We need the handle of a 250 A breaker, 30,000 a year. The operator switches with it and reads the breaker's state from it. It must insulate the hand from the steel yoke that carries it, and mask the cover's window in every position.

All sizes are from the yoke's pivot. The handle swings from 12° below level (reset) to 19° above (on).

- Yoke: a flat web 22 mm high, its outer face 42 mm from the pivot and its middle 3.5 mm above the handle's centreline, with a 4 mm hole there. Spring hooks of 2.2 mm wire loop over this face, 10 mm to either side.
- Cover: hollowed to a 47.9 mm radius, 34.2 mm wide. It keeps the handle on the yoke.
- Window: 23.5 mm wide, from 19.5 mm below the pivot to 22.5 mm above, its front 50.5 mm forward.
- Room: 87 mm forward at most.
- Load: 150 N at the tip.

A curved skirt about the pivot can close the window at any angle. Its 47.5 mm radius runs 0.4 mm inside the cover. It spans 47° each way, so with the handle at on its lower end still lies 2.8 mm below the window's edge.

Phenolic insulates, stays stiff when warm and moulds in one piece. The grip is 20 × 9.4 mm at its root and ends 70 mm from the pivot, which leaves 19.5 mm to hold in front of the cover. With 150 N at the tip, the root sees about 12 MPa (150 N × 22.5 mm / 280 mm³). Two blind cores, 12 mm deep, thin the grip where it joins the skirt.

Behind the skirt, a 22.4 mm slot straddles the yoke's web and a 3.6 mm post enters its hole. The cover traps the handle there, so it needs no screw. Two pockets 3 mm deep clear the spring hooks.

The model, in build123d:

```python
"""Handle."""

from build123d import *

def turn(point, angle):
    return Vector(point).rotate(Axis.Z, angle)


DRAFT = 0.5
SIDES = (-1, 1)
SHEET = 2
SPRING_X = 10
YOKE_TOP = 42
WEB_MIDDLE = 3.5
WEB_HALF = 11
SKIRT_R = 47.5
SKIRT = 47
GRIP_R = 70
EYE_D = 3.8


def outline(*corners, holes=()):
    """A plate's face from its corners (x, y, radius) and holes (x, y, diameter); a Vector may stand for x, y."""
    def point(item):
        return Vector(*item[:-1])
    with BuildSketch() as face:
        with BuildLine():
            FilletPolyline([point(c) for c in corners], radius=[c[-1] for c in corners], close=True)
        make_face()
        for hole in holes:
            with Locations(point(hole)):
                Circle(hole[-1] / 2, mode=Mode.SUBTRACT)
    return face.sketch


def mirrored(*corners):
    """The corners of one half and their mirror image about the y axis."""
    return [*corners, *[(-x, y, r) for x, y, r in reversed(corners)]]


def drafted(face, y0, y1, x=0, z=0, angle=DRAFT):
    """A moulded prism that narrows from y0 to y1."""
    depth = abs(y1 - y0)
    with BuildPart() as prism:
        extrude(face, depth, dir=(0, 0, 1))
        draft(prism.faces().filter_by(Plane.XY, reverse=True), Plane.XY, angle)
    return Plane((x, y0, z), (1, 0, 0), (0, y1 - y0, 0)) * prism.part


def pocket(x, width, z0, z1, y0, y1, radius=1, mode=Mode.SUBTRACT):
    with BuildSketch() as face:
        RectangleRounded(width, z1 - z0, radius)
    add(drafted(face.sketch, y0, y1, x, (z0 + z1) / 2), mode=mode)


def bore(x, z, size, y0, y1, hexagon=False, mode=Mode.SUBTRACT):
    with BuildSketch() as face:
        RegularPolygon(size / 2, 6, major_radius=False) if hexagon else Circle(size / 2)
    add(drafted(face.sketch, y0, y1, x, z), mode=mode)


with BuildPart() as handle:
    with BuildSketch():
        Circle(SKIRT_R)
        Circle(SKIRT_R - 3, mode=Mode.SUBTRACT)
        Polygon((0, 0), turn((-70, 0), -SKIRT), turn((-70, 0), SKIRT), align=None, mode=Mode.INTERSECT)
        with Locations(Rot(0, 0, 90)):  # saddle that straddles the yoke; the cover keeps it from tipping
            add(outline(*mirrored((23.5, YOKE_TOP - 3, 0), (10, SKIRT_R - 1.5, 0))))
        with Locations((2 - YOKE_TOP, WEB_MIDDLE)):
            Trapezoid(2 * WEB_HALF + 0.4, 4, 89, rotation=90, mode=Mode.SUBTRACT)
    extrude(amount=17, both=True)
    extrude(Plane.XZ * outline((-50, -16.7, 0), (-25, -16.3, 0), (-25, 16.3, 0), (-50, 16.7, 0)), 50, both=True, mode=Mode.INTERSECT)
    with BuildSketch(mode=Mode.PRIVATE) as grip:
        RectangleRounded(20, 9.4, 1.2)
    with Locations(Plane((0, 0, 0), (0, 0, 1), (0, 1, 0))):
        add(drafted(grip.sketch, 2 - SKIRT_R, -GRIP_R, angle=1))
        pocket(0, 16, -2.7, 2.7, -GRIP_R, 0.5 - GRIP_R, 0.6)
        bore(0, WEB_MIDDLE, 3.6, -YOKE_TOP, SHEET - YOKE_TOP, mode=Mode.ADD)  # post in the yoke
        for s in SIDES:  # cores, and room for the springs' hooks
            pocket(s * 4.3, 3.6, -1.7, 1.7, -YOKE_TOP, -54)
            pocket(s * SPRING_X, EYE_D + 0.4, WEB_MIDDLE - 5, WEB_MIDDLE + 5, -YOKE_TOP, -YOKE_TOP - 3)
    fillet(handle.faces().sort_by(Axis.X)[0].outer_wire().edges(), 0.5)

result = handle.part
```
